The rear of a gripper's air cylinder needs closing, 2,000 times a year, against 1.05 MPa at proof, or 330 N, with a piece that dealers can take out to change seals. Distances run forward from the body's rear face: a circlip's inner face lies at 2.5 mm, a 30° cone narrows the hole from 21 mm at 3.6 mm to the 20 mm bore, and an air undercut starts at 7 mm, so the 17.5 × 1.5 O-ring must seal before it. At the end of its stroke the piston lands a 16 × 9.5 mm rubber bumper at 8 mm, while its 11.4 mm boss reaches back to 5 mm.

A plain turned plug in 6061-T6, anodised, does this with no thread. The circlip takes the outward load, and a 20.9 mm flange running into a matching cone stops the plug going in too far. I leave at least 0.2 mm before the cone touches, so that the circlip always springs into its groove.

The O-ring groove is 17.6 mm across and 2 mm wide, and ends at 6.9 mm from the body's rear face, just short of the undercut. It leaves 1.2 mm for a 1.5 mm cord, a squeeze of 20 %.

The plug is 5.5 mm long, which puts its rim at 8 mm for the bumper to land on. Inside the rim a pocket, 12 mm wide and 4 mm deep, clears the boss by 1 mm, more than the rubber should give. The floor left is 1.5 mm; taken as a freely supported disc it sees 1.24 × 1.05 × 6² / 1.5² = 21 MPa.

The part in CadQuery (millimetres):

```python
"""Rear cover. Its outer face is on z = 0, 2.5 mm forward of the body's rear face; z runs forward, into the bore."""

from math import radians, tan
import cadquery as cq

EDGE = 0.3  # chamfer on turned edges
BORE = 20
RECESS_D, RECESS_DEPTH = 21, 1.5  # 21 H9 locating recess for the host's spigot
SEAT_Z, SEAT_ANGLE = 3.6, 30  # the cone that stops the cover and leads the seals in
SEAT_L = (RECESS_D - BORE) / 2 / tan(radians(SEAT_ANGLE))
BOSS_H = 3
CLIP_T = 1
COVER_Z = RECESS_DEPTH + CLIP_T
COVER_PLAY, COVER_END_PLAY = 0.1, 0.2  # on the diameters, and to the seat, so that the circlip always springs in
COVER_FLANGE_D, COVER_FLANGE_H = RECESS_D - COVER_PLAY, SEAT_Z - COVER_Z - COVER_END_PLAY
COVER_D, COVER_H = BORE - COVER_PLAY, 5.5
COVER_POCKET_D, COVER_POCKET_DEPTH = 12, BOSS_H + 1  # clears the piston's boss; the bumper lands on the rim round it
COVER_GROOVE_D, COVER_GROOVE_W, COVER_GROOVE_Z = 17.6, 2, 2.4  # 20 % squeeze


def half_section(points):
    """A closed outline of (radius, z) points, to revolve about z."""
    return cq.Workplane("XZ").polyline(points).close()


flange, r, root, pocket = COVER_FLANGE_D / 2, COVER_D / 2, COVER_GROOVE_D / 2, COVER_POCKET_D / 2
groove_top, floor = COVER_GROOVE_Z + COVER_GROOVE_W, COVER_H - COVER_POCKET_DEPTH
cover = half_section([
    (0, 0), (flange - EDGE, 0), (flange, EDGE), (flange, COVER_FLANGE_H), (r, COVER_FLANGE_H + SEAT_L),
    (r, COVER_GROOVE_Z), (root, COVER_GROOVE_Z), (root, groove_top), (r, groove_top),
    (r, COVER_H - EDGE), (r - EDGE, COVER_H), (pocket + EDGE, COVER_H), (pocket, COVER_H - EDGE),
    (pocket, floor), (0, floor)]).revolve(360, (0, 0, 0), (0, 1, 0))

result = cover
```
